This part joins the two covers of a micro servo and carries its motor, sensor and gear axes. From the middle of the servo's underside, z up, the 22 by 9 mm covers meet it at z = 6.5 and 13.8; four 1 mm screws pass at x = ±9.6, y = ±3.1.

On the centre line stand a 1.2 mm sensor shaft at x = -6.3, ground pins of 1 mm at -1.95 (foot at z = 10.2) and 0.8 mm at 2.3 (foot on the motor), and the motor at 5.8, its face at z = 11, 6 mm across flats, with a 3 mm bush. The sensor clips on under z = 10.55, and a board 6.7 mm wide and 0.8 mm thick seats from below, its underside at z = 6 and its top at 6.8. In the end wall at x = -11 a 3 mm grommet lies at z = 1.9 in a cutout of the lower cover, open up to the seam; this part closes the cutout and squeezes the grommet by 0.2 mm. Gears run from z = 11.85 on the 1 mm pin (6.9 mm across), 12.05 on the 0.8 mm pin and 12.85 on the sensor shaft. Axes must hold within 0.02 mm; a stall puts 24 N on the 1 mm pin. We need 100,000 a year.

Four axes that must hold within 0.02 mm decide how this is made. I mould it in ABS and let one half of the mould form all four seats, so that no joint between tools comes into the centre distances.

A 1.05 mm deck crosses the case and steps up over the motor. The 1 mm pin presses into a 0.99 mm bore, 1.65 mm deep, in a boss with a cross rib, because it takes the 24 N. The 0.8 mm pin has 1.05 mm of seat and stops on the motor's face. A bore 0.02 mm over size would leave either pin loose, so the core pins of these two seats are lapped until the bores measure 0.99 and 0.79 mm, within 0.005 mm. Round the sensor shaft a pedestal rises to z = 12.85 and carries the gear there. Its side toward the 1 mm pin is cut flat to clear the 6.9 mm wheel, which leaves the bore open on that side.

That wheel is too big for the plain inside width, so the side walls are scalloped to about 0.87 mm. Ribs hold the motor's flats with 0.05 mm of play a side at the deck, which their draft opens to 0.09 mm at the tips, and stepped lips locate both covers.

The part in CadQuery (millimetres):

```python
"""Middle case."""

import math
import cadquery as cq

LEAD_IN, FINE_LEAD_IN = 0.3, 0.1  # chamfers
SEAT_PLAY = 0.05
STACK_PLAY = 0.1
CASE_LENGTH, CASE_WIDTH, DRAFT = 22, 9, 0.5
EDGE_R = 0.9
LOW_SEAM, HIGH_SEAM = 6.5, 13.8
WALL = 1.05
INSIDE_R = 0.25
DECK_UNDER, MOTOR_TOP = 10.55, 11  # the deck steps up over the motor
RIM, LIP_DEPTH, LIP_LEAD = 0.4, 0.5, 0.15  # stepped seams
RIB_WIDTH, RIB_DEPTH = 0.9, 0.85  # ribs on the side walls
DECK_TOP = DECK_UNDER + WALL
SCREW_X, SCREW_Y = 9.6, 3.1
SCREW_CLEAR = 1.15
POST_R = 1.5
SCREW_PLACES = [(sx * SCREW_X, sy * SCREW_Y) for sx in (-1, 1) for sy in (-1, 1)]
OUTPUT_X = -6.3
INNER_PIN_X = OUTPUT_X + 4.35
OUTER_PIN_X = INNER_PIN_X + 4.25
MOTOR_X = OUTER_PIN_X + 3.5
PIN_GRIP = 0.01  # press fit of the ground pins; the core pins of these two seats are lapped to size
INNER_PIN_D = 1
INNER_PIN_FOOT = 10.2
OUTER_PIN_D = 0.8
DECK_BOSS_D = 2.2
DECK_BOSS_FLOOR = 0.6
BORE_PLAY = 0.02  # precision moulded: all bores but the two press seats +0.02/0, and axes within 0.02, since one mould half forms all their seats
GEAR_GAP = 0.25
ROOM_R = 3.58
FACE_1 = 0.55
LEVEL_0 = DECK_TOP + GEAR_GAP  # the second wheel reaches down past its mesh
LEVEL_1 = MOTOR_TOP + WALL
LEVEL_2 = LEVEL_1 + FACE_1 + GEAR_GAP
THRUST_D = 1.6
PEDESTAL_R = 1.7
PEDESTAL_FLAT = 0.4
MOTOR_D = 8
MOTOR_FLATS = 6
MOTOR_BUSH_D = 3
MOTOR_RIB_PITCH, MOTOR_SEAT_PLAY = 3.4, 0.02
POT_SHAFT_D = 1.2
POT_EAR_Y = 2.95
POT_EAR_WIDTH = 1.4
POT_EAR_THICK = 0.35
POT_BARB = 0.3
BOARD_THICK = 0.8
BOARD_START = -8.2
BOARD_END = 1.5
BOARD_STOP, BOARD_PLAY = 0.7, 0.1
BOARD_Z = LOW_SEAM - LIP_DEPTH
BOARD_RIBS = (BOARD_START + RIB_WIDTH / 2, BOARD_END - RIB_WIDTH / 2)
LEAD_Z = 1.9
GROMMET_D = 3
GROMMET_SQUEEZE = 0.2
TONGUE_END = 2.9
NOTCH_DRAFT = 4
SLOPE = math.tan(math.radians(DRAFT))


def level(z):
    return cq.Workplane("XY", origin=(0, 0, z))


def mouth(d, lead=LEAD_IN, way=-1):
    """The lead-in of a hole that starts at the origin and runs along Z, down or up."""
    cone = cq.Solid.makeCone(d / 2 + lead, d / 2, lead, cq.Vector(0, 0, 0), cq.Vector(0, 0, way))
    return cq.Workplane(obj=cone)


def case_section(z, inset):
    """The case's outline at height z, drawn in by inset."""
    inset += abs(z - LOW_SEAM) * SLOPE
    outline = (
        cq.Sketch()
        .rect(CASE_LENGTH - 2 * inset, CASE_WIDTH - 2 * inset)
        .vertices()
        .fillet(max(EDGE_R - inset, 1.4 * INSIDE_R))
    )
    return level(z).placeSketch(outline)


def upper_skin():
    """The outside of the case between the seams."""
    return (
        level(LOW_SEAM)
        .rect(CASE_LENGTH, CASE_WIDTH)
        .extrude(HIGH_SEAM - LOW_SEAM, taper=DRAFT)
        .edges("not #Z")
        .fillet(EDGE_R)
    )


def tub(start, inset, end, radius):
    """A drafted body from the case's outline at height start to a rounded ceiling at height end."""
    return case_section(start, inset).extrude(end - start, taper=DRAFT).edges(">Z").fillet(radius)


def lip(seam):
    """The spigot that hangs below a seam and pilots one case piece in the next."""
    return case_section(seam, RIM + SEAT_PLAY).extrude(-LIP_DEPTH).edges("<Z").chamfer(LIP_LEAD)


def notch_flanks(foot, play):
    """The flared part of the lead's cutout, from the height foot to the seam."""
    flare = math.tan(math.radians(NOTCH_DRAFT))
    low, high = (GROMMET_D / 2 - play + (z - LEAD_Z) * flare for z in (foot, LOW_SEAM))
    return (
        cq.Workplane("YZ", origin=(-CASE_LENGTH / 2, 0, 0))
        .polyline([(-low, foot), (low, foot), (high, LOW_SEAM), (-high, LOW_SEAM)])
        .close()
    )


def wall_ribs(places, width, root, tip):
    """Drafted ribs on both side walls, from the height root down to the height tip."""
    y = (MOTOR_FLATS + RIB_DEPTH) / 2 + SEAT_PLAY
    return (
        cq.Workplane("YX", origin=(0, 0, root))
        .pushPoints([(side * y, x) for x in places for side in (-1, 1)])
        .rect(RIB_DEPTH, width)
        .extrude(root - tip, taper=DRAFT)
    )


def gear_room(end_r, scallop_r):
    """The room above the deck, with a round end and scallops for the wheels, and a well in the deck for the second gear."""
    foot = HIGH_SEAM - LIP_DEPTH
    inset = WALL + (foot - LOW_SEAM) * SLOPE
    length, width = CASE_LENGTH / 2 - inset - OUTPUT_X, CASE_WIDTH - 2 * inset
    posts = (
        level(LEVEL_1)
        .pushPoints([(x, y) for x, y in SCREW_PLACES if x > 0])
        .circle(POST_R)
        .extrude(foot - LEVEL_1)
    )
    room = (
        level(LEVEL_1)
        .moveTo(OUTPUT_X + length / 2, 0)
        .rect(length, width)
        .extrude(foot - LEVEL_1)
        .cut(posts)
    )
    well = (
        level(DECK_TOP)
        .moveTo((OUTPUT_X + INNER_PIN_X) / 2, 0)
        .rect(INNER_PIN_X - OUTPUT_X, width)
        .extrude(foot - DECK_TOP)
        .moveTo(INNER_PIN_X, 0)
        .circle(scallop_r)
        .extrude(foot - DECK_TOP)
        .moveTo(OUTPUT_X, 0)
        .circle(end_r)
        .extrude(foot - DECK_TOP)
    )
    return room.union(well)


def board_seat():
    """The room that the board takes in the middle case, with its lead-in."""
    length, width = BOARD_END - BOARD_START + 2 * BOARD_PLAY, CASE_WIDTH - 2 * WALL + SEAT_PLAY
    middle = (BOARD_START + BOARD_END) / 2
    return (
        level(BOARD_Z)
        .moveTo(middle, 0)
        .rect(length + 2 * LIP_LEAD, width + 2 * LIP_LEAD)
        .extrude(LIP_LEAD, taper=45)
        .moveTo(middle, 0)
        .rect(length, width)
        .extrude(BOARD_THICK)
    )


foot, in_deck = LOW_SEAM - LIP_DEPTH, DECK_UNDER + WALL / 2
motor_room = tub(foot, WALL, MOTOR_TOP, INSIDE_R).intersect(
    cq.Workplane("XY")
    .box(CASE_LENGTH, CASE_WIDTH, HIGH_SEAM, centered=(False, True, False))
    .translate((MOTOR_X - MOTOR_D / 2 - STACK_PLAY, 0, 0))
)
# The tongue closes the bottom cover's cutout and pinches the grommet on the lead
tongue = (
    notch_flanks(TONGUE_END, SEAT_PLAY)
    .extrude(WALL + LIP_DEPTH * SLOPE)
    .edges("|Y and <Z")
    .chamfer(LIP_LEAD)
    .cut(
        cq.Workplane("YZ", origin=(-CASE_LENGTH / 2, 0, LEAD_Z - GROMMET_SQUEEZE))
        .circle(GROMMET_D / 2)
        .extrude(2 * WALL, both=True)
    )
)
case = upper_skin().union(lip(LOW_SEAM)).union(tongue)

# Rooms below and above the deck, and the ways of the screws
case = (
    case.cut(tub(foot, WALL, DECK_UNDER, INSIDE_R))
    .cut(motor_room)
    .cut(case_section(HIGH_SEAM, RIM).extrude(-LIP_DEPTH))
    .cut(gear_room(ROOM_R, ROOM_R))
    .cut(
        level(foot)
        .pushPoints(SCREW_PLACES)
        .circle(SCREW_CLEAR / 2 + (HIGH_SEAM - foot) * SLOPE)
        .extrude(HIGH_SEAM - foot, taper=DRAFT)
    )
)

# Ribs that hold the motor's flats, and four stepped seats that locate the board by its corners
case = (
    case.union(wall_ribs((MOTOR_X - MOTOR_RIB_PITCH / 2, MOTOR_X + MOTOR_RIB_PITCH / 2), RIB_WIDTH, in_deck, LOW_SEAM))
    .union(wall_ribs((BOARD_RIBS[0] - BOARD_STOP / 2, BOARD_RIBS[1] + BOARD_STOP / 2), RIB_WIDTH + BOARD_STOP, in_deck, foot))
    .cut(board_seat())
)

# Press seats for the gear pins, the inner one in a thrust ring and a cross rib
boss_foot = INNER_PIN_FOOT - DECK_BOSS_FLOOR
case = (
    case.union(level(DECK_TOP).moveTo(INNER_PIN_X, 0).circle(THRUST_D / 2).extrude(GEAR_GAP))
    .union(
        level(boss_foot)
        .moveTo(INNER_PIN_X, 0)
        .circle(DECK_BOSS_D / 2)
        .extrude(DECK_UNDER - boss_foot)
        .moveTo(INNER_PIN_X, 0)
        .rect(WALL, CASE_WIDTH - WALL)
        .extrude(DECK_UNDER - boss_foot)
    )
)
for x, d, pin_foot, entry in (
    (INNER_PIN_X, INNER_PIN_D, INNER_PIN_FOOT, LEVEL_0),
    (OUTER_PIN_X, OUTER_PIN_D, MOTOR_TOP, LEVEL_1),
):
    case = case.cut(
        level(pin_foot).moveTo(x, 0).circle((d - PIN_GRIP) / 2).extrude(entry - pin_foot)
    ).cut(mouth(d - PIN_GRIP, FINE_LEAD_IN).translate((x, 0, entry)))

# The output's lower bearing rises as a pedestal that carries the third gear; its flat clears the second
case = case.union(
    level(DECK_TOP)
    .moveTo(OUTPUT_X, 0)
    .circle(PEDESTAL_R)
    .extrude(LEVEL_2 - DECK_TOP)
    .cut(
        level(DECK_TOP)
        .moveTo(OUTPUT_X + PEDESTAL_FLAT + PEDESTAL_R / 2, 0)
        .rect(PEDESTAL_R, 2 * PEDESTAL_R)
        .extrude(LEVEL_2 - DECK_TOP)
    )
)

# Its bore, the seat for the motor's bush, and windows for the potentiometer's clips
for x, d, entry in (
    (OUTPUT_X, POT_SHAFT_D + BORE_PLAY, DECK_UNDER),
    (MOTOR_X, MOTOR_BUSH_D + MOTOR_SEAT_PLAY, MOTOR_TOP),
):
    case = case.cut(
        level(entry).moveTo(x, 0).circle(d / 2).extrude(LEVEL_2 - entry)
    ).cut(mouth(d, way=1).translate((x, 0, entry)))
window = POT_EAR_THICK + POT_BARB + STACK_PLAY
case = case.cut(
    level(DECK_UNDER)
    .pushPoints([(OUTPUT_X, side * (POT_EAR_Y - window / 2)) for side in (-1, 1)])
    .rect(POT_EAR_WIDTH + SEAT_PLAY, window)
    .extrude(WALL)
)

result = case
```
